Close the underside of a small gear case that drives a sweeping brush, and guide its output spindle.

Datum: the motor's axis, at the case's open face; x runs toward the output, +z out of the case. The rim follows the taut outline round three circles: radius 13.2 at x = 0, 17.6 at x = 33 and 16 at x = 49.8. Its wall is 1.8 mm. Bosses 5.2 mm wide with 1.85 mm pilot holes stand at (21, ±15.2) and (65.8, 0).

Two fixed 2 mm steel pins carry gears. At x = 15 the gear ends at z = -6 and the pin at -1.4; at x = 33 they end at -0.6 and +1.1.

The nylon spindle, 6 mm thick with a 7.4 mm shoulder at z = -0.2, turns at 160 rpm at x = 49.8. With a jammed brush, gear and bristles together load it sideways here with up to 9 N. It leaves through a 9.9 mm hole in the robot's floor, from z = 3 to 5. A felt washer with a 5.5 mm hole, glued under the floor from z = 5 to 6, wipes the spindle and keeps dust out.

Dust and hair are everywhere. 200,000 a year.

If the lid itself is the bearing, no bush is needed. Nylon runs well on acetal, so I mould the lid in acetal. The bearing is 5 mm long: 9 N / (6 × 5 mm) = 0.3 MPa, little at this slow speed. Its bore is 6.2 mm at the joint and tapers slightly for the mould.

The bearing's 9.6 mm boss passes through the hole in the floor and ends flush with it. The spindle's shoulder runs against the lid's inner face with 0.2 mm of play.

The plate is 2 mm thick and follows the case's rim. A lip, 1.2 mm deep, fits inside the wall and makes dust turn two corners. Two inner bosses hold the far ends of the gear pins in blind 2.15 mm holes, and stop 0.2 mm short of the gears to limit their float. Three screws through 2.4 mm holes hold the lid, and let it come off for repair.

CAD program (FreeCAD, mm):

```python
"""Brush case lid. Here z counts from the motor's face: the case's open face, z = 0 in the brief, lies at z = 17."""

import FreeCAD as App
import Part
from FreeCAD import Vector
from math import asin, cos, pi, radians, sin, tan


def lean(height, draft=1.0):
    return height * tan(radians(draft))


THIN = 1.8
DRAFT = 1.0
RIB_DRAFT = 0.6
SMALL_HOLE = 2.4
SMALL_BOSS = 4.8
FIRST = (0.5, 12, 48)
SECOND = (0.6, 12, 48)
BRUSH_STAGE = (0.8, 12, 30)
FIRST_X = FIRST[0] * sum(FIRST[1:]) / 2
SECOND_X = FIRST_X + SECOND[0] * sum(SECOND[1:]) / 2
SPINDLE_X = SECOND_X + BRUSH_STAGE[0] * sum(BRUSH_STAGE[1:]) / 2
CASE_H = 17
CASE_TOP = 19
FIRST_Z = (3, 6, 11)
SECOND_Z = (7, 10.5, 16.4)
PIN_D, PIN_LENGTH, PIN_Z, END_PLAY = 2, 16, (-0.4, 2.1), 0.2
BRUSH_CASE_Z = 42
DISH_Z = 20
BRUSH_CASE = [(0, 13.2), (SECOND_X, 17.6), (SPINDLE_X, 16)]
BRUSH_CASE_SCREWS = [(21, 15.2), (21, -15.2), (SPINDLE_X + 16, 0)]
SPINDLE_D = 6
SPINDLE_BOSS = 9.6


def lozenge(circles, z0, z1, grow=0.0):
    """A plate from z0 up to z1, with the taut outline round three circles (x, radius) that lie along x."""
    circles = [(x, r + grow) for x, r in circles]
    a, b = [pi / 2 + asin((d[1] - c[1]) / (d[0] - c[0])) for c, d in zip(circles, circles[1:])]

    def spot(i, turn):
        x, r = circles[i]
        return Vector(x + r * cos(turn), r * sin(turn), z0)

    edges = [
        Part.Arc(spot(0, a), spot(0, pi), spot(0, -a)),
        Part.LineSegment(spot(0, -a), spot(1, -a)),
        Part.Arc(spot(1, -a), spot(1, -(a + b) / 2), spot(1, -b)),
        Part.LineSegment(spot(1, -b), spot(2, -b)),
        Part.Arc(spot(2, -b), spot(2, 0), spot(2, b)),
        Part.LineSegment(spot(2, b), spot(1, b)),
        Part.Arc(spot(1, b), spot(1, (a + b) / 2), spot(1, a)),
        Part.LineSegment(spot(1, a), spot(0, a)),
    ]
    face = Part.Face(Part.Wire([e.toShape() for e in edges]))
    return face.extrude(Vector(0, 0, z1 - z0))


def drafted(d, z0, z1, at=((0, 0),), draft=DRAFT):
    """Discs extruded from z0 to z1, up or down, narrowing on their way; one at each place (x, y)."""
    r, height, way = d / 2, abs(z1 - z0), Vector(0, 0, 1 if z1 > z0 else -1)
    if draft:
        return [Part.makeCone(r, r - lean(height, draft), height, Vector(x, y, z0), way) for x, y in at]
    return [Part.makeCylinder(r, height, Vector(x, y, z0), way) for x, y in at]


def pin_seat(d, z0, z1, x, lead, draft):
    """The tools for a blind hole from z0 up to z1, with a lead-in chamfer at z0."""
    r = d / 2
    return [
        Part.makeCone(r + lead, r, lead, Vector(x, 0, z0)),
        Part.makeCone(r, r - lean(z1 - z0, draft), z1 - z0 - lead, Vector(x, 0, z0 + lead)),
    ]


def gear_lid(circles, screws):
    """The lid of a gear case, with a dust lip and the far seats of the gear pins."""
    lip = lozenge(circles, CASE_H - 1.2, CASE_H, -THIN - 0.15)
    lip = lip.cut(lozenge(circles, CASE_H - 1.2, CASE_H, -THIN - 1.15))
    lip = lip.cut(drafted(SMALL_BOSS + 0.6, CASE_H, CASE_H - 1.2, screws, 0))
    lid = lozenge(circles, CASE_H, CASE_TOP)
    lid = lid.fuse([lip] + drafted(SMALL_BOSS + 0.4, CASE_H, CASE_TOP, screws, 0)).removeSplitter()
    for x, top, foot in zip((FIRST_X, SECOND_X), (FIRST_Z[2], SECOND_Z[2]), PIN_Z):
        lid = lid.fuse(drafted(4.8, CASE_H, top + END_PLAY, [(x, 0)]))
        lid = lid.cut(pin_seat(PIN_D + 0.15, top + END_PLAY, foot + PIN_LENGTH + 0.05, x, 0.3, RIB_DRAFT))
    return lid.cut(drafted(SMALL_HOLE, CASE_TOP, CASE_H, screws, 0))


spindle, end = [(SPINDLE_X, 0)], BRUSH_CASE_Z - DISH_Z
lid = gear_lid(BRUSH_CASE, BRUSH_CASE_SCREWS)
lid = lid.fuse(drafted(SPINDLE_BOSS, CASE_TOP, end, spindle))
lid = lid.cut(drafted(SPINDLE_D + 0.2, CASE_H, end, spindle, RIB_DRAFT))

result = lid.removeSplitter()
Part.show(result)
```
